Customers of an underwater vehicle want to strap an acoustic beacon of their own on its top rack. It needs a cage against knocks and swinging lines.

1. The beacon is up to 150 mm across and 80 mm high. It stands upright and must be heard and seen from all sides.
2. The rack is flat plastic, 25 mm thick, with three M6 threads on an 80 mm circle. Datum: the centre of that circle.
3. A recovery light, 54 mm across at its widest, stands 136 mm from the datum.
4. Straps must pass through the cage, and the beacon must lift out at the top.
5. Four a year, for salt water and sun.

Four cages a year don't justify a mould, and a cage with windows all round would take several set-ups on a mill. Sintered PA12 comes out in one piece, tough and free of corrosion. Left bare, it turns brittle in the sun over the years, so each cage is painted all over with UV-resistant polyurethane. The coat is about 0.1 mm thick, and the M6 screws still pass their holes freely. Straps and knocks wear it, so it is touched up wherever bare nylon shows.

It is an open cup, 195 mm outside with a 10 mm wall, so 175 mm is free for the 150 mm beacon. The light's edge lies 109 mm from the centre, which leaves about 12 mm beside the cage.

Three 6.6 mm holes in the 10 mm floor take screws from above. The beacon stands on their 6 mm heads, its top at 96 mm, and the rim at 105 mm still covers it.

Six windows, 68 mm wide and 63 mm high, let sound, light and straps through. The posts between them are still about 22 mm wide at their inner face, and closed rings above and below tie them together.

The windows start 11 mm above the floor, and the rack shuts the floor from below. Without drains, salt water would stay in the cup, and the beacon's foot would stand 5 mm deep. So three 8 mm holes lead out through the wall, from 1 mm below the top of the floor. Each lies under a post, every second one, because under a window only 4 mm of the lower ring would be left above it.

CAD program (build123d, mm):

```python
"""Large guard, of sintered PA12 with a UV-resistant coat of paint."""

import math
from build123d import *

DOWN = (0, 0, -1)
CLEAR = {3: 3.4, 4: 4.5, 5: 5.5, 6: 6.6, 8: 9, 10: 11, 12: 13.5, 16: 17.5}
GUARD_H, GUARD_WALL, GUARD_PCD = 105, 10, 80
LARGE_GUARD_D = 195
HANGING = (Align.CENTER, Align.CENTER, Align.MAX)


def outline(*corners):
    """A face through corners (x, y), rounded where they are (x, y, radius)."""
    with BuildSketch() as face:
        Polygon(*[c[:2] for c in corners], align=None)
        for x, y, radius in (c for c in corners if len(c) == 3):
            fillet(face.vertices().sort_by_distance((x, y, 0))[0], radius)
    return face.sketch


def turned(*steps):
    """The half section of a round piece from (diameter, z), chamfered where they are (diameter, z, chamfer)."""
    points, corners = [Vector(s[0] / 2, s[1]) for s in steps], []
    for k, (step, here) in enumerate(zip(steps, points)):
        beside = (points[k - 1], points[(k + 1) % len(points)])
        corners += [here + (p - here).normalized() * step[2] for p in beside] if len(step) == 3 else [here]
    return Plane.XZ * outline(*[(c.X, c.Y) for c in corners])


def facing(points, way):
    return [Plane(origin=p, z_dir=way).location for p in points]


def ring_of(count, pcd, z=0.0, start=0.0):
    turns = [math.radians(start + 360 * k / count) for k in range(count)]
    return [(pcd / 2 * math.cos(a), pcd / 2 * math.sin(a), z) for a in turns]


def drill(points, way, d, depth):
    """Holes into a face that looks along way."""
    with Locations(*facing(points, way)):
        Cylinder(d / 2, depth, align=HANGING, mode=Mode.SUBTRACT)


d = LARGE_GUARD_D
count = 6
window_w = 68
first = 15

with BuildPart() as cage:
    revolve(turned((0, 0), (d, 0), (d, GUARD_H, 2), (d - 2 * GUARD_WALL, GUARD_H, 2), (d - 2 * GUARD_WALL, GUARD_WALL), (0, GUARD_WALL)))
    for k in range(count):
        with BuildSketch(Plane.YZ.rotated((0, 0, first + 360 * k / count))):
            with Locations((0, GUARD_H / 2)):
                RectangleRounded(window_w, GUARD_H - 42, 6)
        extrude(amount=d, mode=Mode.SUBTRACT)
    drill(ring_of(3, GUARD_PCD), DOWN, CLEAR[6], GUARD_WALL)
    post = first + 180 / count
    for point, way in zip(ring_of(3, d + 2, GUARD_WALL + 3, post), ring_of(3, 2, 0, post)):
        drill([point], way, 8, GUARD_WALL + 3)  # drains under every second post, from 1 mm below the floor's top

result = cage.part
```
